Four keys on top of an outdoor robotic mower: power, start, home and set. They have to work with wet fingers, and no water may pass, even from a hose.

The lid is 3.5 mm thick, with four holes of about 11.4 mm in a row, 16 mm apart. Under it lies the circuit board, its top face 8.9 mm below the lid's underside, with a push switch 5 mm high under each hole. The row stands 68 mm ahead of the drive axle, central on the mower.

The part goes in from below before the board is screwed on, and nothing else will hold it. Between the keys the board is clear. A frame of 65 × 20 mm round the row is free under the lid. 40,000 a year.

One pressed silicone mat does the work of four keys and four seals. The mat is 63 × 16 mm and 1.2 thick and lies against the lid's underside.

Each key is a plug about 12 mm across in an 11.4 mm hole, so it seals by its own squeeze. A plug that tight can't slide, so it is hollow: the finger bends a roof 1.5 mm thick, which stands 1.8 mm above the lid and can be felt.

From the roof a 3.2 mm stem goes down and ends 0.2 mm over the switch. The switch is therefore free until somebody presses, even when the parts vary a little.

Three feet, 3.4 mm thick, stand between the keys. They are 0.2 mm longer than the gap to the board, so closing the board presses the mat up against the lid and pushing a key can't drive it out.

CAD program (build123d, mm):

```python
"""Keypad. Its keys plug their holes, and its feet stand on the board and keep it up; z = 0 is the lid's underside."""

import math
from build123d import *

CUT = Mode.SUBTRACT
WALL = 3.5
DRAFT = 1
LID_TOP_Z = 180
KEY_SWITCH_H = 5
KEYS = [(x, -68) for x in (-24, -8, 8, 24)]  # power, start, home, set
PANEL_BOARD_Z = 166
BOARD_T = 1.6


def slope(degrees):
    return math.tan(math.radians(degrees))


def rect(x0, x1, y0, y1):
    return [(x0, y0), (x1, y0), (x1, y1), (x0, y1)]


def around(x, y, w, h):
    return rect(x - w / 2, x + w / 2, y - h / 2, y + h / 2)


def contour(corners, r=0, z=0, grow=0):
    """A polygon with corners of radius r at height z, grown outward all round."""
    spots = [Vector(*c) for c in corners]
    if sum(a.cross(b).Z for a, b in zip(spots, spots[1:] + spots[:1])) < 0:
        spots.reverse()
    turns = []
    for a, p, b in zip(spots[-1:] + spots, spots, spots[1:] + spots[:1]):
        into, out = (p - a).normalized(), (b - p).normalized()
        angle = math.atan2(into.cross(out).Z, into.dot(out))
        mitre = Vector(into.Y + out.Y, -into.X - out.X).normalized()
        p = p + mitre * (grow / math.cos(angle / 2)) + Vector(0, 0, z)
        radius = math.copysign(max(r + math.copysign(1, angle) * grow, 0.3), angle) if r else 0
        run = radius * math.tan(angle / 2)
        turns.append((p - into * run, p - mitre * (radius * (1 / math.cos(angle / 2) - 1)), p + out * run))
    edges = []
    for turn, following in zip(turns, turns[1:] + turns[:1]):
        edges += ([Edge.make_three_point_arc(*turn)] if r else []) + [Edge.make_line(turn[2], following[0])]
    return Wire(edges)


def pad(corners, z0, z1, r=0, grow=0, draft=DRAFT, on=Plane.XY):
    """A drafted extrusion from z0 to z1, which narrows toward z1."""
    return on * Solid.make_loft([contour(corners, r, z0, grow), contour(corners, r, z1, grow - abs(z1 - z0) * slope(draft))], ruled=True)


def peg(x, y, z0, z1, d, draft=DRAFT, on=Plane.XY):
    """A round boss or core pin, d across at z0, which narrows toward z1."""
    base, length = Plane((x, y, z0), x_dir=(1, 0, 0), z_dir=(0, 0, z1 - z0)), abs(z1 - z0)
    return on * (Solid.make_cone(d / 2, d / 2 - length * slope(draft), length, base) if draft else Solid.make_cylinder(d / 2, length, base))


def turned(profile, on=Plane.XY):
    """A profile of radius and height, revolved."""
    return on * Solid.revolve(Face(Wire.make_polygon([(r, 0, z) for r, z in profile])), 360, Axis.Z)


reach = PANEL_BOARD_Z + BOARD_T + KEY_SWITCH_H + 0.2 - LID_TOP_Z + WALL
with BuildPart() as mat:
    add(pad(around(0, KEYS[0][1], 63, 16), 0, -1.2, 3))
    add([turned([(0, -0.5), (6.05, -0.5), (5.95, 4.2), (4.9, 5.3), (0, 5.3)], Plane((x, y, 0))) for x, y in KEYS])
    add([peg(x, y, -2, 3.8, 9, 2) for x, y in KEYS], mode=CUT)
    add([peg(x, y, 4, reach, 3.2) for x, y in KEYS] + [peg(x + 8, y, -1, reach - KEY_SWITCH_H - 0.4, 3.4) for x, y in KEYS[:-1]])

result = mat.part
```
